Each pole of a meter socket needs a conductor from its wire terminal to its plug-in contact: 100 A, 200,000 a year. Take the contact's M5 screw as datum.

The contact's flat base, 13.4 x 19, is clamped on top, and a steel bush, 9 mm outside, presses from below. The terminal is a steel bridge centred 18.5 away. It is 12.5 long over two 2 mm legs, each with a window 11.3 wide and 4.3 high that this part passes through. The bridge must not slide off again. Its screw presses the wire down with 3.1 kN midway between the legs, through a 5.5 mm point, while the window sills hold from below.

The moulded seat is 13.7 wide, narrowing to 11.6 beyond the terminal. It runs from 9.8 behind the datum to 27.7 in front. Stay under 3.5 A/mm2.

The part has to conduct and also act as a short beam, so it is hard-rolled copper, 4 mm thick, stamped and tinned.

Where it passes the windows it is 11 mm wide: 44 mm2, or 2.3 A/mm2. Round the screw it widens to 13, which leaves 30 mm2 beside the 5.5 hole, or 3.3 A/mm2. As a beam between leg middles 10.5 apart it sees 1,562 x (5.25 - 1.375) / 29.3 = 206 MPa, against a yield of about 250.

The step from 13 to 11 stops the bridge on one side. On the other, the last 2.7 mm is staked after the bridge is on: two outer lugs go up 1 mm and the middle one down 1 mm. That makes the end 6 mm high, too high for the 4.3 window, and needs no extra piece.

CAD program (build123d, mm):

```python
"""Strap. The bridge sits on its neck, between the pad and three staked lugs: the outer ones up, the middle one down."""

from build123d import *

BLADE_PITCH = 73
PLAY = 0.3
TERMINAL_Y = 18
BRIDGE_L = 12.5
STRAP_W, LUG_W, LUG_L, LUG_SET = 11, 4, 2.7, 1
STRAP_T = 4
STRAP_PAD_W = 13
STRAP_TAIL = 8.5
CLEARANCE = 0.5
JAW_SCREW = (5, 0.8, 16)
JAW_AT = BLADE_PITCH / 2
STRAP_TIP = TERMINAL_Y - BRIDGE_L / 2 - LUG_L
STRAP_L = JAW_AT + STRAP_TAIL - STRAP_TIP
STRAP_NECK = LUG_L + BRIDGE_L + PLAY / 2
JAW_HOLE = JAW_SCREW[0] + CLEARANCE
UP = (Align.CENTER, Align.CENTER, Align.MIN)


def strap_blank():
    with BuildPart() as strap:
        with BuildSketch():
            with Locations((0, STRAP_TAIL)):
                Rectangle(STRAP_W, STRAP_L, align=(Align.CENTER, Align.MAX))
                Rectangle(STRAP_PAD_W, STRAP_L - STRAP_NECK, align=(Align.CENTER, Align.MAX))
            Circle(JAW_HOLE / 2, mode=Mode.SUBTRACT)
        extrude(amount=STRAP_T)
    return strap.part


outer = (STRAP_W - LUG_W) / 2
with BuildPart() as strap:
    add(strap_blank())
    with Locations((0, STRAP_TAIL - STRAP_L + LUG_L / 2)):
        Box(STRAP_W, LUG_L, STRAP_T, align=UP, mode=Mode.SUBTRACT)
        with Locations((0, 0, -LUG_SET)):
            Box(LUG_W, LUG_L, STRAP_T, align=UP)
        with Locations((0, 0, LUG_SET)), GridLocations(LUG_W + outer, 0, 2, 1):
            Box(outer, LUG_L, STRAP_T, align=UP)

result = strap.part
```
